- Shields a cable bundle in the bore of a large hollow reducer, and carries the output's angle to an encoder at the far end.
- Datum: the reducer's output face, measured inward. A recess of 72 mm diameter runs from 5 to 17 mm; the part must turn with it, without slip.
- Beyond it the part passes a 60 mm hole, then a hollow shaft of 62 mm bore that ends at 113 mm and spins at up to 89 rpm.
- A lip seal for a 58 mm shaft sits from 127 to 135 mm and holds back gear grease.
- The encoder ring, 58.1 mm bore, sits from 139 to 147 mm.
- The bundle is 36 mm across and twists 180° each way.
- 150 a year.

The seal and encoder ring set the outside at 58 mm. That leaves 1 mm all round in the 60 mm hole and 2 mm inside the spinning shaft. A 3 mm wall gives a 52 mm bore, with 8 mm round the bundle for its twist.

The tube carries almost no torque, so aluminium is enough. It is turned and bored in one chucking, which keeps the collar, seal track and ring seat on one axis. Hard anodising gives the seal lip a surface that it won't wear through quickly.

The collar is 72.08 mm across, a press fit with 0.08 mm of interference, and 12 mm long. A 1 mm chamfer leads it in until it meets the recess's floor. The far end stands at 149 mm, 2 mm past the ring. Its outer chamfer of 0.5 mm narrows it only to 57 mm, while a lip seal of this size wants a taper down to about 54 mm, or its lip may fold or be cut as it goes on. The 3 mm wall, chamfered inside as well, has no room for that taper, so the seal is fitted over a thin tapered sleeve that covers the tube's end. This sleeve is a fitting tool: it starts at 54 mm, and its wall of 0.3 mm stretches the lip to less than 59 mm. It is drawn off before the encoder ring goes on. Both ends of the bore are chamfered 1 mm so that the cables don't chafe.

CAD program (CadQuery, mm):

```python
"""Long centre tube."""

import cadquery as cq

LENGTH = 101  # RV-320C size
HOUSING_H = 34
TUBE_OD = 58  # the lip seal goes on over a tapered fitting sleeve
TUBE_ID = 52
TUBE_COLLAR = 72
PRESS = 0.08


def centre_tube(length):
    """Guards the cables in the reducer's bore, and brings the output's angle to the encoder."""
    inner, outer, collar, end = TUBE_ID / 2, TUBE_OD / 2, (TUBE_COLLAR + PRESS) / 2, length + HOUSING_H + 14
    return (
        cq.Workplane("XZ")
        .polyline([
            (inner + 1, 5), (collar, 5), (collar, 16), (collar - 1, 17), (outer, 17),
            (outer, end - 0.5), (outer - 0.5, end), (inner + 1, end), (inner, end - 1), (inner, 6),
        ])
        .close()
        .revolve(360, (0, 0), (0, 1))
    )


result = centre_tube(LENGTH)
```
